Two battery packs ride on the flat plastic tank roof of a spraying drone. Design the plate between them, 120 a year. Positions are from the hub's centre, x to the side and y toward the nose.

- Packs: 76 x 185 mm, 1.9 kg each, centred at x = ±42, y = -80.
- Straps: two, 20 x 2 mm, round both packs at y = -152 and -20. Grooves in the roof let them pass below.
- Tank: M4 inserts, 8 mm across, at x = ±87, y = -118 and 12. Shrinkage can put the distance between any two out by 2.5 mm. The roof is 228 mm wide and ends at y = -198.
- Main power socket: 26 x 13 mm, two M3 screws 38 mm apart, leads from below. It must be reachable behind the packs, clear of the roof.

Loads reach 2 g. It must not conduct.

The plate is flat, must insulate and gets wet, so I rout it from 3 mm phenolic laminate. It is 190 mm wide. Toward the tail it narrows to a tongue that ends at y = -246, which holds the socket at y = -226, behind the roof's edge, with a slot for its leads.

The inserts' scatter decides the screw holes. At 7 mm, two of them take up 3 mm round M4 screws, more than the 2.5 mm expected. They stay smaller than the 8 mm inserts, so the plate still bears on metal. Thick washers cover them.

The plate is then held by friction. At 1 N m each screw clamps with 1,250 N, and four hold 4 x 1,250 x 0.15 = 750 N, against 75 N from the packs at 2 g.

Four slots, 26 x 6 mm, let the straps through beside the packs. Two windows of 56 x 96 mm under the packs lighten the plate.

The part in CadQuery (millimetres):

```python
"""Battery plate. It lies on the tank's roof, whose grooves let the straps through."""

import cadquery as cq

CLEAR = {3: 3.4, 4: 4.5, 5: 5.5, 6: 6.6}
TRAY_HOLE = 7
TRAY_T, TRAY_HALF, TRAY_FRONT, TRAY_BACK, TRAY_TIP = 3, 95, 28, -190, -246
TRAY_SCREWS = [(x, y) for x in (-87, 87) for y in (-118, 12)]
PACK_SIZE = (76, 185, 65)
PACK_X = 42
STRAP_Y = (-152, -20)
WEB_W = 20
MAIN_PLUG_Y, MAIN_PLUG_SCREW = -226, 19

MAIN_PLUG_SCREWS = [(-MAIN_PLUG_SCREW, MAIN_PLUG_Y), (MAIN_PLUG_SCREW, MAIN_PLUG_Y)]
WEB_X = PACK_X + PACK_SIZE[0] / 2

half = [(22, TRAY_TIP), (34, TRAY_TIP + 32), (TRAY_HALF, TRAY_BACK), (TRAY_HALF, TRAY_FRONT)]

# air under the packs
windows = (
    cq.Workplane("XY")
    .pushPoints([(side * PACK_X, sum(STRAP_Y) / 2) for side in (-1, 1)])
    .rect(56, 96)
    .extrude(TRAY_T)
    .edges("|Z")
    .fillet(8)
)

plate = (
    cq.Workplane("XY")
    .polyline(half + [(-x, y) for x, y in reversed(half)])
    .close()
    .extrude(TRAY_T)
    .edges("|Z")
    .fillet(10)
    .cut(windows)
    .faces(">Z")
    .workplane(origin=(0, 0, TRAY_T))
    # for the straps
    .pushPoints([(side * (WEB_X + 1), y) for side in (-1, 1) for y in STRAP_Y])
    .slot2D(WEB_W + 6, 6, 90)
    .cutThruAll()
    # for the socket's leads
    .pushPoints([(0, MAIN_PLUG_Y)])
    .slot2D(24, 9)
    .cutThruAll()
    .pushPoints(TRAY_SCREWS)
    .hole(TRAY_HOLE)
    .pushPoints(MAIN_PLUG_SCREWS)
    .hole(CLEAR[3])
)

result = plate
```
